- Covers the cable trough in a milling slide's column, carries two limit switches and passes their stop load to the column's bottom plate.
- Datum: x from the centre plane, y from the column's lower end.
- It lies on ledges from x ±21.4 to ±31.1. M3 screws at x ±25, y 50 to 170, every 30.
- The bottom plate's face is at y 0, reachable from x ±27 outward.
- A bearing flange, 31 mm across and 4.5 long from y 0, dips through it; its axis is 11.5 above the ledges.
- Switch carrier below: M2 screws at x ±4, y 48 and 68. Its 2 mm legs rise at x ±17.2 to ±19.2, from y 27.4 (left) and 22.9 (right), and push toward y 0 with 440 N in all.
- Switches fill the space inward to x ±8.8, back to y 41.5 (left) and 38.8 (right) at the tips of their levers, which come up through the plate with the carrier. Terminals at x ±14.6 reach forward to y 24.5 and 20.
- A 3 mm key passes at x 26, y 69 and 150.
- 500 a year.

This is a flat part with many openings, so it is laser-cut from 2 mm S355 and zinc plated. At 61 x 180 mm it lies on both ledges and covers all ten screws.

The stop load sets the main features. Each window's front edge lies exactly at its leg's front, so the leg pushes on the sheet's edge: if one leg takes all 440 N, that is 440 / (2 x 2) = 110 MPa. The plate's end is flush with the column and butts against the bottom plate near its corners. The ten screws only hold it down.

A notch 34 mm wide and 9.5 deep clears the bearing flange. Slots 4.4 mm wide run forward from the windows for the terminals. The carrier's four M2 holes are tapped in the sheet, so no loose nuts are needed on top. Two 5.5 mm holes pass the key; they sit at x 26.5 and leave a web of 1.25 mm at the edge.

The part in build123d (millimetres):

```python
"""Inner plate."""

from build123d import *

M2 = 2
M3 = 3
M6 = 6
CLEAR = {M2: 2.4, M3: 3.4, M6: 6.6}
SHEET = 2
PLATE_W = 61
PLATE_L = 180
NOTCH_W, NOTCH_DEPTH, NOTCH_R = 34, 9.5, 4
PLATE_SCREW_X, PLATE_SCREW_Y, PLATE_SCREW_PITCH, PLATE_SCREW_ROWS = 25, 50, 30, 5  # M3 x 4 at 0.3 N m, their tips flush with the underside of the 2 mm thick ledges
PLATE_SCREWS = [(side * PLATE_SCREW_X, PLATE_SCREW_Y + row * PLATE_SCREW_PITCH) for side in (-1, 1) for row in range(PLATE_SCREW_ROWS)]
SPARE_D, SPARE_HOLES = 5.5, [(26.5, 69), (26.5, 150)]  # set in to leave a web at the edge
SWITCH_X = 14
SWITCH_Y = {-1: 31.4, 1: 26.9}
SWITCH_W = 6.4
TAG_X = 14.6
LEG_X = SWITCH_X + SWITCH_W / 2
LEG_FRONT = 4
BASE_FROM, BASE_TO, BASE_EDGE = 44, 72, 4  # under the inner plate
CARRIER_SCREWS = [(side * BASE_EDGE, y) for side in (-1, 1) for y in (BASE_FROM + BASE_EDGE, BASE_TO - BASE_EDGE)]
WINDOW_IN, WINDOW_BACK, WINDOW_PLAY, TAG_SLOT_W, TAG_SLOT_L = 8.1, {-1: 10.8, 1: 12.4}, 0.7, 4.4, 8.6


def box_between(low, high):
    """A sketch of the rectangle between two corners."""
    with BuildSketch() as sketch:
        with Locations(((low[0] + high[0]) / 2, (low[1] + high[1]) / 2)):
            Rectangle(abs(high[0] - low[0]), abs(high[1] - low[1]))
    return sketch.sketch


def plate_outline():
    """The inner plate's flat face, with its notch, windows and plain holes."""
    with BuildSketch() as outline:
        RectangleRounded(PLATE_W, PLATE_L, 0.5, align=(Align.CENTER, Align.MIN))
        RectangleRounded(NOTCH_W, 2 * NOTCH_DEPTH, NOTCH_R, mode=Mode.SUBTRACT)
        for side, y in SWITCH_Y.items():
            add(box_between((side * WINDOW_IN, y - LEG_FRONT), (side * (LEG_X + SHEET + WINDOW_PLAY), y + WINDOW_BACK[side])), mode=Mode.SUBTRACT)
            add(box_between((side * (TAG_X - TAG_SLOT_W / 2), y - TAG_SLOT_L), (side * (TAG_X + TAG_SLOT_W / 2), y)), mode=Mode.SUBTRACT)
        with Locations(*PLATE_SCREWS):
            Circle(CLEAR[M3] / 2, mode=Mode.SUBTRACT)
        with Locations(*SPARE_HOLES):
            Circle(SPARE_D / 2, mode=Mode.SUBTRACT)
    return outline.sketch


with BuildPart() as plate:
    extrude(plate_outline(), amount=SHEET)
    with Locations(*[(x, y, SHEET) for x, y in CARRIER_SCREWS]):
        Hole(M2 / 2, SHEET)

result = plate.part
```
